Cooling water flows round the bowl of a granulator, in a gap between the bowl's wall and an outer skin. The task is this skin.

- Datum: the bowl's axis and floor. Bearings count from the chopper, anticlockwise from above.
- Water pressure 2 bar.
- Two rings close the gap at heights 70 to 80 and 380 to 390 mm, and upright bars close its ends. All reach out to radius 672.1 mm, and the skin must seal on them.
- The outlet's neck, 288 mm wide, stands at bearing 180° from radius 672 mm outward. It needs some 30 mm of welding room on each side.
- Round bosses pass through radially: 220 mm across at 0°, height 240; 25 mm at -50°, height 140.
- Water sockets 42 mm across: at 140°, height 110; at 137°, height 350; at 20°, height 350.
- Wet surroundings; the bowl is 316 stainless. 12 a year.

A round skin carries pressure mainly by tension, so it can be thin. Clear of the holes, 4 mm gives 0.2 x 672/4 = 34 N/mm², far below the roughly 200 N/mm² at which 316 yields. 316 also welds to the bowl without a change of metal.

The skin is laser-cut as a flat strip, 320 mm high to cover both rings, and rolled to an inside radius of 672.2 mm. That leaves 0.1 mm to the rings for welding. It covers 330°. The missing 30° ends about 174 mm to each side of the outlet's middle, 30 mm clear of the neck.

I bore the five holes after rolling. The edge of the 220 mm boss meets the curved skin at 9.4°, so a hole cut square in the flat sheet would gape there by 4 x tan 9.4° = 0.7 mm. Bored straight, each hole is 0.2 mm larger than its boss or socket, which is an even gap to weld.

The model, in build123d:

```python
"""Jacket shell."""

from math import cos, radians, sin
from build123d import *

BOWL_R = 650
WALL_T = 6
JACKET_FLAT = 16
JACKET_T = 4
JACKET_Z = (70, 390)
JACKET_ARC = 330
JACKET_GAP = JACKET_FLAT + 0.2
NOZZLES = ((140, 110), (137, 350))
NOZZLE_D = 42
RELIEF_AT = (20, 350)  # the relief valve's socket
PROBE_AT = (-50, 140)
PROBE_BOSS_D = 25
SHELL_R = BOWL_R + WALL_T
JACKET_R = SHELL_R + JACKET_GAP
CHOP_H = 240
CHOP_BOSS_R = 110
CHOP_BOSS_L = 50
DOWN = (Align.CENTER, Align.CENTER, Align.MAX)


def on(point, normal, across=None):
    """A place whose z is the normal."""
    return Plane(origin=point, x_dir=across, z_dir=normal).location


def polar(r, angle):
    return r * cos(radians(angle)), r * sin(radians(angle))


def radial(r, angle, z):
    """A place on a round wall: z outward, y up."""
    return on((*polar(r, angle), z), (*polar(1, angle), 0), (*polar(1, angle + 90), 0))


def outline(plane, *points):
    with BuildSketch(plane) as sketch:
        Polygon(*points, align=None)
    return sketch.sketch


def drill(places, d, depth):
    """Holes that run into the piece against each place's z."""
    with Locations(*places):
        Cylinder(d / 2, depth, align=DOWN, mode=Mode.SUBTRACT)


WALL_PORTS = [(radial(BOWL_R + CHOP_BOSS_L, *at), d + 0.2) for at, d in (((0, CHOP_H), 2 * CHOP_BOSS_R), (PROBE_AT, PROBE_BOSS_D))]


def wall_ports():
    """The holes for the chopper's and the probe's bosses."""
    for mouth, d in WALL_PORTS:
        drill([mouth], d, 2 * CHOP_BOSS_L)


def jacket_section(r0, r1, z0, z1, arc=JACKET_ARC):
    return outline(Plane.XZ.rotated((0, 0, -arc / 2)), (r0, z0), (r1, z0), (r1, z1), (r0, z1))


with BuildPart() as shell:
    revolve(jacket_section(JACKET_R, JACKET_R + JACKET_T, *JACKET_Z), Axis.Z, JACKET_ARC)
    wall_ports()
    drill([radial(JACKET_R + JACKET_T, *at) for at in (*NOZZLES, RELIEF_AT)], NOZZLE_D + 0.2, 2 * JACKET_T)

result = shell.part
```
